Four of these pins in each drone, 2,000,000 a year, join the folding arms to the hull and let three motor leads and two thin lamp wires pass through the hinge. From the face where arm and hull meet, the arm has a 3.5 mm wall with a bore of 8 mm, or 7.92 mm where the pin is pressed in, with a free space 1.5 mm deep behind it; the other way lie a plastic bearing of 8.2 mm bore and 8 mm length, a 0.3 mm shim, a wave spring squeezed to 1.9 mm at 90 N, another 0.3 mm shim and a DIN 471 8 x 0.8 circlip. The worst load in flight is 5.9 N of thrust 129 mm out along the arm, outdoors in all seasons.

At two million a year a headed pin beats a turned one. It is cold headed from stainless 304, sunk from both ends and pierced, and the circlip groove is rolled, so almost no metal is cut away. The steel needs no coating outdoors.

The bore is 4.8 mm, which leaves a 1.6 mm wall. Thrust bends the pin with 5.9 x 129 = 760 N mm; over a section modulus of 44 mm³ that is 17 MPa.

The head is 10.5 mm across and bears on the arm's wall. The groove, 7.6 mm across and 0.9 mm wide, ends 11.3 mm from the joint face, which sets the spring's height. Its shoulder has 4.9 mm² and takes the 90 N at 18 MPa. The bore has 0.4 mm chamfers at both ends, and tumbling smooths the edges that the wires rub on.

The part in build123d (millimetres):

```python
"""Arm pivot."""

from functools import cache
from build123d import *

KNUCKLE_WALL = 3.5
PIVOT_D, PIVOT_BORE, PIVOT_HEAD, PIVOT_HEAD_T, BEARING_L = 8, 4.8, 10.5, 1.5, 8
WAVE_H, SHIM_T, CLIP_T, GROOVE_D, GROOVE_W = 1.9, 0.3, 0.8, 7.6, 0.9  # groove for DIN 471 8 x 0.8
WAVE_AT = BEARING_L + SHIM_T
CLIP_AT = WAVE_AT + WAVE_H + SHIM_T
PIVOT_END = CLIP_AT + CLIP_T + 1.2


def turned(points, arc=360):
    with BuildPart() as part:
        with BuildSketch(Plane.XZ):
            Polygon(*points, align=None)
        revolve(axis=Axis.Z, revolution_arc=arc)
    return part.part


@cache
def make_arm_pivot():
    """A hollow hinge pin that the arm's wires pass; z = 0 is the face between arm and frame."""
    r, bore, under, top = PIVOT_D / 2, PIVOT_BORE / 2, -KNUCKLE_WALL - PIVOT_HEAD_T, CLIP_AT + CLIP_T
    with BuildPart() as pivot:
        add(turned([(bore + 0.4, under), (PIVOT_HEAD / 2, under), (PIVOT_HEAD / 2, -KNUCKLE_WALL), (r, -KNUCKLE_WALL), (r, PIVOT_END - 0.4), (r - 0.4, PIVOT_END), (bore + 0.4, PIVOT_END), (bore, PIVOT_END - 0.4), (bore, under + 0.4)]))
        add(turned([(GROOVE_D / 2, top - GROOVE_W), (r, top - GROOVE_W), (r, top), (GROOVE_D / 2, top)]), mode=Mode.SUBTRACT)
    return pivot.part


result = make_arm_pivot()
```
